Lower half of the gearbox in a robot's moving platform. Origin on the wrist axis, at the platform's flat underside; depths go down from there.

- Platform: three lobes at 270, 30 and 150°, 45 wide and flat out to 70 from the axis. Each has M4 threads 61 out and 11 to either side; the first two have 4 mm dowels 61 out.
- Wheel: 58 across, depth 5 to 11.
- Pinions: 26 across, 40 out at 270 and 30°, down to depth 12. Each ends in a bearing of 22 × 6, depth 12 to 18.
- Spindle bearing: 55 × 10, depth 14 to 24; its outer ring may be touched outside a diameter of 48. A screwed ring clamps it from below and must not bottom on the case first.
- A flange, 76 across, turns at depth 28. At the wrist's zero a 3 mm gauge pin goes up through it and the screwed ring into the case, 32 out at 90°.
- Tooth force 750 N; moment on the spindle bearing 27 N m.
- Grease stays in and is renewed without opening.
- 100 a year; every gram is accelerated at 10 g.

Three bearing seats must stand true to each other, so the case is milled from solid 6061. The spindle's seat is cut from below. It then serves as zero for the gear room and pinion seats, which are cut from above.

The gear room is 12 deep, with 1.5 round wheel and pinions. Under it a ledge, 2 thick and open to 48, stops the spindle bearing. That seat is 9.8 deep, so the ring stands 0.2 proud and gets clamped. Six M3 threads on a 64 circle take the clamping ring.

Pinion and spindle seats overlap in depth, with 1.5 mm of wall between them: 29 − 27.5. That is the price of the short centre distance. The pinion seats are closed below by 1 mm, which keeps the grease in.

The lobe without a pinion has the same pocket, and a grease nipple enters there. To save mass, only ears 5 thick run out to the screws. One dowel has a round hole, the other a slot.

The part in build123d (millimetres):

```python
"""Gear case. z points up, and the platform's underside lies at z = -6: a depth d in the brief is z = -6 - d here."""

from collections import namedtuple
from math import cos, hypot, radians, sin, sqrt
from build123d import *

INPUT_R = 40
INPUT_ANGLES = (270, 30)
PITCH = {3: 0.5, 4: 0.7, 5: 0.8, 6: 1, 8: 1.25, 10: 1.5, 12: 1.75, 16: 2}
CLEAR = {3: 3.4, 4: 4.5, 5: 5.5, 6: 6.6, 8: 9, 10: 11}
Bearing = namedtuple("Bearing", "bore outside width inner_shoulder outer_shoulder seat")
B6900 = Bearing(10, 22, 6, 13, 20, 21.99)
CRB3010 = Bearing(30, 55, 10, 37, 48, 54.99)  # crossed rollers, sealed: bears a moment of 175 N m
LEAD = 0.5
DOWEL_PLAY, DOWEL_FLOAT = 0.02, 1  # of a dowel across and along its slot, which takes up the error in two dowels' distance
PLATFORM_LOW = -6
END_FLOAT = 0.2
CASE_HUB, CASE_W, CASE_L, CASE_EAR, CASE_EAR_T, CASE_LOW, CASE_BOSS = 42, 36, 57, 67, 5, -26, 72
CASE_FLOOR, CASE_LEDGE, WHEEL_ROOM, PINION_ROOM = -18, 2, 61, 29
CASE_SCREWS, CASE_DOWEL = [(x, -61) for x in (-11, 11)], (0, -61)
RETAINER_CIRCLE = 64
SPINDLE_LOW = CASE_FLOOR - CASE_LEDGE - CRB3010.width
CASE_BOSS_LOW = SPINDLE_LOW + END_FLOAT  # the bearing's outer ring stands proud, so that the retainer clamps it
NIPPLE_THREAD = 6
CASE_NIPPLE_R = 46
WRIST_GAUGE = 3
X = Vector(1, 0, 0)
Z = Vector(0, 0, 1)
UP, DOWN = (Align.CENTER, Align.CENTER, Align.MIN), (Align.CENTER, Align.CENTER, Align.MAX)
CUT = Mode.SUBTRACT


def at(point, way, x=None):
    """A place whose z points along way."""
    return Location(Plane(Vector(point), x_dir=x, z_dir=way))


def polar(r, angle, z=0):
    return Vector(r * cos(radians(angle)), r * sin(radians(angle)), z)


def circle_of(d, count, start=0, z=0):
    return [Pos(polar(d / 2, start + 360 * k / count, z)) for k in range(count)]


def on(points, z, way=Z):
    return [at((x, y, z), way, X) for x, y in points]


def each(frames, places):
    return [frame * place for frame in frames for place in places]


def hole_and_slot(points, z):
    """The places for a pair of dowels: each has its x along the line between them."""
    first, second = (Vector(*point) for point in points)
    return [at(point + Z * z, Z, second - first) for point in (first, second)]


def hole(d, depth, above=0):
    with Locations((0, 0, above)):
        Cylinder(d / 2, depth + above, align=DOWN, mode=CUT)


def tapped(d, depth, above=0):
    """A blind thread, with the core hole two pitches deeper."""
    hole(d, depth, above)
    hole(d - PITCH[d], depth + 2 * PITCH[d])


def seat(d, depth, lead=LEAD):
    """A bore with a lead-in."""
    hole(d, depth)
    Cone(d / 2, d / 2 + lead, lead, align=DOWN, mode=CUT)


def dowel_slot(d, depth):
    """Holds a dowel across x only."""
    with BuildSketch(mode=Mode.PRIVATE) as sketch:
        SlotCenterToCenter(DOWEL_FLOAT, d + DOWEL_PLAY)
    add(extrude(sketch.sketch, -depth, mode=Mode.PRIVATE), mode=CUT)


def corners(sketch, points):
    return [min(sketch.vertices(), key=lambda v: hypot(v.X - p[0], v.Y - p[1])) for p in map(tuple, points)]


THIRDS = [Rot(0, 0, 120 * k) for k in range(3)]
INPUT_PLACES = [Pos(polar(INPUT_R, angle)) for angle in INPUT_ANGLES]
CASE_DOWELS = each(THIRDS[:2], [Pos(*CASE_DOWEL)])
CASE_HOLE, CASE_SLOT = hole_and_slot([tuple(place.position) for place in CASE_DOWELS], PLATFORM_LOW)
RETAINER_SCREWS, ROTATE_GAUGE = circle_of(RETAINER_CIRCLE, 6), (0, RETAINER_CIRCLE / 2)
CASE_NIPPLE = THIRDS[2] * at((0, -CASE_NIPPLE_R, CASE_LOW), -Z)


def star(hub_r, width, length, corner):
    roots, tips = ([(third * Pos(side * width / 2, -y)).position for third in THIRDS for side in (-1, 1)] for y in (sqrt(hub_r**2 - width**2 / 4), length))
    with BuildSketch() as sketch:
        with Locations(Rot(0, 0, -90)):
            Circle(hub_r)
        with Locations(THIRDS):
            Rectangle(width, length, align=(Align.CENTER, Align.MAX))
        fillet(corners(sketch, tips), corner)
        fillet(corners(sketch, roots), 7)
    return sketch.sketch


def gear_room():
    with BuildSketch() as sketch:
        Circle(WHEEL_ROOM / 2)
        with Locations(circle_of(2 * INPUT_R, 3, INPUT_ANGLES[0])):
            Circle(PINION_ROOM / 2)
    return sketch.sketch


with BuildPart() as part:
    extrude(Pos(0, 0, PLATFORM_LOW) * star(CASE_HUB, CASE_W, CASE_EAR, 4), -CASE_EAR_T)
    extrude(Pos(0, 0, PLATFORM_LOW) * star(CASE_HUB, CASE_W, CASE_L, 8), CASE_LOW - PLATFORM_LOW)
    with Locations((0, 0, CASE_BOSS_LOW)):
        Cylinder(CASE_BOSS / 2, CASE_LOW - CASE_BOSS_LOW, align=UP)
    extrude(Pos(0, 0, CASE_FLOOR) * gear_room(), PLATFORM_LOW - CASE_FLOOR, mode=CUT)
    with Locations(at((0, 0, CASE_BOSS_LOW), -Z)):
        seat(CRB3010.seat, CRB3010.width - END_FLOAT)
        hole(CRB3010.outer_shoulder, CASE_FLOOR - CASE_BOSS_LOW)
    with Locations(each(RETAINER_SCREWS, [at((0, 0, CASE_BOSS_LOW), -Z)])):
        tapped(3, 6)
    with Locations(on([ROTATE_GAUGE], CASE_BOSS_LOW, -Z)):
        hole(WRIST_GAUGE, 6)
    with Locations(CASE_NIPPLE):
        hole(NIPPLE_THREAD, CASE_FLOOR - CASE_LOW)
    with Locations(each(INPUT_PLACES, [Pos(0, 0, CASE_FLOOR)])):
        seat(B6900.seat, B6900.width)
        hole(B6900.outer_shoulder, B6900.width + 1)
    with Locations(each(THIRDS, on(CASE_SCREWS, PLATFORM_LOW))):
        hole(CLEAR[4], CASE_EAR_T)
    with Locations(CASE_HOLE):
        hole(4, CASE_EAR_T)
    with Locations(CASE_SLOT):
        dowel_slot(4, CASE_EAR_T)

result = part.part
```
